This panel closes the bottom of the mains compartment in a machine cabinet. We need 12 a year.

It fills an opening of 1,150 x 295 mm between four frame rails. Each rail has a slot facing the opening, 8.2 mm wide and 12.2 mm deep, and a rubber strip in the slot cushions and wedges the panel's edge. At each corner one rail butts against the side of the other: its own slot ends there, and the other's runs on behind it.

Take the middle of the opening as datum. An earth wire lands 300 mm to the right of it, on the long centre line, on an M4 stud. Nothing stands on the panel in use, but a technician may put down a 10 kg toolbox, and it should then sag by less than 2 mm. The room is clean and dry.

The toolbox sets the thickness. 100 N in the middle of the 295 mm span, carried by a strip about 300 mm wide, bends 3 mm aluminium by 1.1 mm. A 2 mm sheet would sag 3.8 mm.

The panel is a flat laser-cut blank of 5052-H32, powder coated, with no tool of its own. It measures 1,171 x 316 mm, so each edge reaches 10.5 mm into its slot and leaves 1.7 mm at the bottom for the rubber. The corners are cut out to 0.5 mm inside the opening. Square ones would fit too, but they would lie in the stretch of slot behind a rail's end, where no rubber can be rolled in.

A single 4.5 mm hole takes the M4 earth stud. The coating insulates, so the earth lug there needs teeth that bite through it.

The model, in CadQuery:

```python
"""Earthed floor panel."""

import cadquery as cq

CLEAR = {3: 3.4, 4: 4.5, 5: 5.5, 6: 6.6, 8: 9}  # ISO 273 clearance holes
BAY = 1250
DEPTH = 740
PROFILE = 50
OPEN_X = BAY - 2 * PROFILE
OPEN_Y = DEPTH - 2 * PROFILE
PANEL_IN = 10.5  # how far a panel reaches into its slot
FLOOR_T, FLOOR_W = 3, (OPEN_Y - PROFILE) / 2  # a floor on each side of the centre rail
FLOOR_EARTH = (300, 0)


def mirrored(half):
    """A section from its right half."""
    return half + [(-u, v) for u, v in half[::-1]]


def notched(a, b, reach, notch):
    """The outline of what reaches into the slots round an opening a by b, with its corners cut out."""
    x, y = a / 2, b / 2
    quarter = [(x + reach, y - notch), (x - notch, y - notch), (x - notch, y + reach)]
    return mirrored([(u, -v) for u, v in quarter[::-1]] + quarter)


def make_earthed_floor_panel():
    return (
        cq.Workplane("XY")
        .polyline(notched(OPEN_X, FLOOR_W, PANEL_IN, 0.5))
        .close()
        .extrude(FLOOR_T)
        .faces(">Z")
        .workplane(origin=(*FLOOR_EARTH, FLOOR_T))
        .hole(CLEAR[4])
    )


result = make_earthed_floor_panel()
```
